- Front wall of the welded base under a bench tube furnace; it carries the controls.
- Datum: bench, mid-length, and the upright plane through the furnace axis.
- End walls: 937 mm apart. Their front edges pass through these corners (forward/up): 175/10, 199/85, 162.5/231.5 and 101/293 mm.
- Floor: underside 11.5 mm up. M4 foot screws pass 460 mm to each side, 145 mm forward, into tapped plates on the floor.
- Furnace shell above: 422 mm across, axis 485 mm up. Warm air leaves past it.
- Controls on the face that starts 85 mm up (left of middle/up the slope): 48 × 48 mm controller to IEC 61554, 172/78; rocker body 21.8 × 27.8 mm, 294/56; 10 mm lamps, 294/100 and 244/100.
- Lifting: half of 82 kg, 400 N, anywhere along the lower edge.
- Indoors, dry. 60 a year.

One sheet can follow all four corners, so the side that the user sees has no seam. At 60 a year I laser-cut it from 1.52 mm DC01 and fold it four times, then powder-coat it with the welded base.

The bottom fold turns a 45 mm flange under the floor for spot welds. The foot screws stand 30 mm in, so the flange has to reach past them. Their holes are 6.6 mm, so an M4 screw still finds its tapped plate when the welded parts lie a millimetre out.

The top edge turns down in a short lip, which stiffens 937 mm of otherwise free sheet. It stops nearly 7 mm from the shell, and warm air leaves through that gap.

The controller's opening is 45.4 mm square, inside the standard's 45 to 45.6 mm.

Lifted at mid-length, the wall acts as a plate 283 mm deep: 400 × 937 / 4 over 1.52 × 283² / 6 is about 5 MPa.

The part in build123d (millimetres):

```python
"""Base front."""

from math import cos, radians, sin
from build123d import *

LENGTH = 940  # of the base, over its end walls
BASE_T = 1.52  # also the inside radius of its bends
INNER_LENGTH = LENGTH - 2 * BASE_T
TOE_Y, BACK_Y = -175, 205
NOSE_Y, NOSE_Z = -199, 85
FASCIA_LEAN, FASCIA_H = 14, 151
BROW_Y = NOSE_Y + FASCIA_H * sin(radians(FASCIA_LEAN))
BROW_Z = NOSE_Z + FASCIA_H * cos(radians(FASCIA_LEAN))
RIDGE_Z = BROW_Z - BROW_Y  # where the two shoulders of 45 degrees would meet
THROAT_Y = 101  # the shoulders stop short of the shell, so that warm air leaves past it
LIP, RETURN = 9, 45  # stiffening lips of the shoulders; flanges under the floor
FOOT_H = 10
FOOT_X, FOOT_INSET = 460, 30
FEET = [(x, y) for x in (-FOOT_X, FOOT_X) for y in (TOE_Y + FOOT_INSET, BACK_Y - FOOT_INSET)]
CONTROLLER_AT = (-172, 78)
CONTROLLER_CUT = 45.4  # once coated, within the 45 to 45.6 of IEC 61554 for 48 x 48
SWITCH_AT = (-294, 56)
SWITCH_CUT = (22.3, 28.3)
LAMPS_AT = [(-294, 100), (-244, 100)]  # heat, supply
LAMP_HOLE = 10.5
M3, M4, M6 = 3, 4, 6
CLEAR = {M3: 3.4, M4: 4.5, M6: 6.6}
FASCIA = Plane((0, NOSE_Y, NOSE_Z), (1, 0, 0), (0, -cos(radians(FASCIA_LEAN)), sin(radians(FASCIA_LEAN))))


def folded(outside, t, plane=Plane.YZ, side=Side.LEFT):
    """Section of a sheet from the corners of its outer face, bent at an inside radius of one thickness."""
    with BuildSketch(plane) as section:
        with BuildLine():
            Polyline(*outside)
            offset(amount=t, side=side, kind=Kind.INTERSECTION)
        make_face()
        for corner in outside[1:-1]:
            outer, inner = section.vertices().sort_by_distance(corner)[:2]
            fillet(inner, t)
            fillet(section.vertices().sort_by_distance(outer)[0], 2 * t)
    return section.sketch


def control_cutouts(plane, margin=0):
    with BuildSketch(plane) as cutouts:
        with Locations(CONTROLLER_AT):
            Rectangle(CONTROLLER_CUT + margin, CONTROLLER_CUT + margin)
        with Locations(SWITCH_AT):
            Rectangle(SWITCH_CUT[0] + margin, SWITCH_CUT[1] + 3 * margin)
        with Locations(*LAMPS_AT):
            Circle((LAMP_HOLE + margin) / 2)
    return cutouts.sketch


FRONT_LINE = [(TOE_Y, FOOT_H), (NOSE_Y, NOSE_Z), (BROW_Y, BROW_Z), (-THROAT_Y, RIDGE_Z - THROAT_Y)]
FRONT_FOLDS = [(TOE_Y + RETURN, FOOT_H), *FRONT_LINE, (LIP - THROAT_Y, RIDGE_Z - THROAT_Y - LIP)]

with BuildPart() as part:
    extrude(folded(FRONT_FOLDS, BASE_T, side=Side.RIGHT), INNER_LENGTH / 2, both=True)
    extrude(control_cutouts(FASCIA), -BASE_T, mode=Mode.SUBTRACT)
    with Locations(*[(x, y, FOOT_H) for x, y in FEET if y < 0]):
        Hole(CLEAR[M6] / 2, 2 * BASE_T)

result = part.part
```
